Each arm of a toy robot turns by hand and must stay where it is left. The pin it turns on is trapped when the two torso halves close. Datum: outer face of the shoulder, with outward positive.

- Shoulder wall: 2.5 mm thick, with a 6.25 mm hole split between the halves.
- A 6 × 1.5 mm O-ring behind the wall gives the friction. It should be squeezed by 18%.
- Ribs in the torso stand at −7.1 mm and take the push when the arm's screw is driven.
- The arm's socket is 5.4 mm deep, 6.16 mm round, with two flats 4.76 mm apart.
- The arm is held by a 2.3 × 8 mm tapping screw, its head seated at +7.9 mm.
- The arm with a 5 g accessory pulls with about 3 mN m. Friction is around 30 mN m.
- 200,000 a year.

The O-ring sets the layout. Squeezed by 18%, 1.5 mm of cord becomes 1.23 mm, so the flange's face must lie 2.5 + 1.23 mm behind the shoulder's outer face. The flange is 10 mm across, which covers the ring, and 3 mm thick, which leaves 0.35 mm to the ribs behind it.

A round 6 mm journal runs through the wall. Outside it the peg continues for 5.3 mm with flats 4.6 mm apart, so the arm can't slip round. A chamfered tip helps it into the socket.

A 1.8 mm pilot runs down nearly to the flange. The screw gets 5.4 mm of thread, with 1.4 mm of wall beside the pilot at the flats.

I mould it in acetal, which turns smoothly in an ABS hole and holds a tapped thread well.

CAD program (FreeCAD, mm):

```python
"""Shoulder peg. Along z from the face of its flange."""

import FreeCAD as App
import Part
from FreeCAD import Vector
from math import radians, tan

DRAFT, SLIM_DRAFT = 1, 0.6  # degrees; the slim one on ribs, bores and faces that fit
Z = Vector(0, 0, 1)
PILOT = 1.8
ORING_SEAT = 1.23
SHOULDER_X = 39.2
SHOULDER_WALL = 2.5
PEG_D = 6
PEG_FLATS = 4.6
PEG_FLANGE = 10
FLANGE_T = 3
PEG_END = 44.5


def peg(at, way, d, length, draft=SLIM_DRAFT):
    """A boss or a hole, d across at its start, which narrows by the draft; a negative draft widens it."""
    if not draft:
        return Part.makeCylinder(d / 2, length, at, way)
    return Part.makeCone(d / 2, d / 2 - length * tan(radians(draft)), length, at, way)


def pilot(at, way, depth, d=PILOT):
    """The cored hole for a tapping screw, with its lead-in."""
    lead_in = Part.makeCone(d / 2 + 0.25, d / 2, 0.3, at, way)
    bore = Part.makeCone(d / 2, d / 2 - depth * tan(radians(SLIM_DRAFT)), depth - 0.3, at + way * 0.3, way)
    return lead_in.fuse(bore)


def peg_key(z, height):
    x = PEG_D / 2 + 1
    low = PEG_FLATS / 2
    high = low - height * tan(radians(SLIM_DRAFT))
    flats = Part.Face(Part.makePolygon([
        Vector(-x, -low, z),
        Vector(-x, low, z),
        Vector(-x, high, z + height),
        Vector(-x, -high, z + height),
        Vector(-x, -low, z),
    ])).extrude(Vector(2 * x, 0, 0))
    # the seam of the cone goes to the side that the flats take away
    key = peg(Vector(0, 0, z), Z, PEG_D, height).rotated(Vector(0, 0, 0), Z, 90)
    return key.common(flats).Solids[0]


journal = SHOULDER_WALL + ORING_SEAT + 0.02
length = PEG_END - SHOULDER_X + journal

key = peg_key(journal, length - journal)
end_edges = [e for e in key.Edges if all(abs(v.Z - length) < 1e-4 for v in e.Vertexes)]
key = key.makeChamfer(0.3, end_edges)

pin = peg(Vector(0, 0, 0), -Z, PEG_FLANGE, FLANGE_T, DRAFT)
pin = pin.fuse([peg(Vector(0, 0, 0), Z, PEG_D, journal, 0), key]).removeSplitter()
pin = pin.cut(pilot(Vector(0, 0, length), -Z, length - 0.3))

result = pin
Part.show(result)
```
